Touching a person or a shelf must stop a cleaning robot, and this part is what touches first. It runs round a plastic nose whose half width is about 266 mm at y −95 and whose tip lies at y −312, with x from the centreline and y rearward; on that nose, centred 49 mm above the floor, lies a pressure-sensitive switch strip 12 mm high and 7 mm deep, which the part must cover, protect from water and press when touched. The strip has a cap at each end, 25.6 mm high, 7.8 mm deep and 15.5 mm long, which ends at y −95.5. Knocks reach 500 N, the floor is wet with detergent, sensors above need everything from 77 mm up kept free, the floor needs 20 mm, and the yearly number is 1,000.

A light touch must reach the strip, while a hard knock must not cut it. A hollow D-section of EPDM does both, and EPDM stands water and detergent.

The section is 40 mm high, from 29 to 69 mm above the floor, and stands 13 mm out. Its hollow is 8 mm deep, so the front wall is 5 mm thick and gives 1 mm before it presses the 7 mm strip. Above and below the hollow, lands of about 7 mm lie on the nose, wide enough to be glued and to keep water out. At both ends of the part the hollow is open, and there the strip's caps shut it; they have 0.2 mm of play all round, so they must be set in glue.

I press it in one piece to the shape of the nose. A straight extruded profile would be cheaper, but it would have to be bent round the corners while it is glued, and its hollow could flatten there. The hollow is open at the back, so the core draws out to the rear.

13 mm of rubber is no stopping distance: the part signals contact, and the sensors must slow the machine before it.

The part in FreeCAD (millimetres):

```python
"""Bumper. A safety edge: its front wall gives 1 and then presses the switch strip behind it."""

import math
import FreeCAD as App
import Part
from FreeCAD import Vector

SKIN_HIGH = 1000
SKIN_HALF = (271, 245)
SKIN_FRONT = (-314, -265)
NOSE_FULL = (3.0, 2.05)  # 2 is an ellipse, 6 nearly square
NOSE_Y = -95  # the nose ends and the flat flank begins
BODY_TAIL = (167, (372, 346), (3.2, 4))  # waist, back, fullness
FLANK_DRAFT = 0.011  # the flanks lean in from the waist, so that front and rear covers leave their moulds
SEAM = 0.5
GLUE = 0.05
BUMPER_LOW = 29
BUMPER_TOP = 69
BUMPER_OUT = 13
BUMPER_Z = (BUMPER_LOW + BUMPER_TOP) / 2
CHAMBER = (8, 13)


def quarter(half, waist, root, tip, full, inset):
    """Points from a flank round to the middle of the nose or tail."""
    points, deep = [], tip - root
    for k in range(13):
        c, s = math.cos(k * math.pi / 24), math.sin(k * math.pi / 24)
        r = (abs(c) ** full + s**full) ** (-1 / full)
        normal = Vector(abs(c) ** (full - 1) / half, s ** (full - 1) / deep, 0)
        normal.normalize()
        y = root + deep * r * s
        points.append(Vector((half - FLANK_DRAFT * abs(y - waist)) * r * c, y, 0) - normal * inset)
    return points


def curve(points):
    """A smooth edge through the points, evenly parametrised."""
    spline = Part.BSplineCurve()
    spline.interpolate(Points=points, Parameters=[float(i) for i in range(len(points))])
    return spline.toShape()


def outline(z, inset=0, at_z=None):
    """The skin's section at z, moved in by a wall (inset), and laid at at_z."""
    waist, back, full = BODY_TAIL
    rows = [(quarter(SKIN_HALF[i], waist, NOSE_Y, SKIN_FRONT[i], NOSE_FULL[i], inset),
             quarter(SKIN_HALF[i], waist, waist, back[i], full[i], inset)) for i in (0, 1)]
    height = z if at_z is None else at_z
    ends = []
    for low, high in zip(*rows):
        side = [a + (b - a) * (z / SKIN_HIGH) for a, b in zip(low, high)]
        side = [Vector(p.x, p.y, height) for p in side]
        ends.append(side + [Vector(-p.x, p.y, p.z) for p in side[-2::-1]])
    nose, rear = ends[0][::-1], ends[1]
    return Part.Wire([curve(nose), Part.makeLine(nose[-1], rear[0]),
                      curve(rear), Part.makeLine(rear[-1], nose[0])])


def hull(inset=0):
    """All that lies inside the skin."""
    return Part.makeLoft([outline(z, inset) for z in (-80, SKIN_HIGH + 120)], True, True)


def bumper_bead(out, half):
    """A D-section round the nose, back from the plane y = front."""
    front = SKIN_FRONT[0] - 30
    turns = [math.radians(a) for a in range(-100, 101, 25)]
    bead = Part.makeLoft([outline(BUMPER_Z, -out * math.cos(a), BUMPER_Z + half * math.sin(a * 0.9))
                          for a in turns], True, False, False, 8)
    return bead.common(Part.makeBox(600, NOSE_Y - SEAM - front, 100, Vector(-300, front, 0)))


bumper = bumper_bead(BUMPER_OUT, (BUMPER_TOP - BUMPER_LOW) / 2)
bumper = bumper.cut(hull(-GLUE)).cut(bumper_bead(*CHAMBER))

result = bumper
Part.show(result)
```
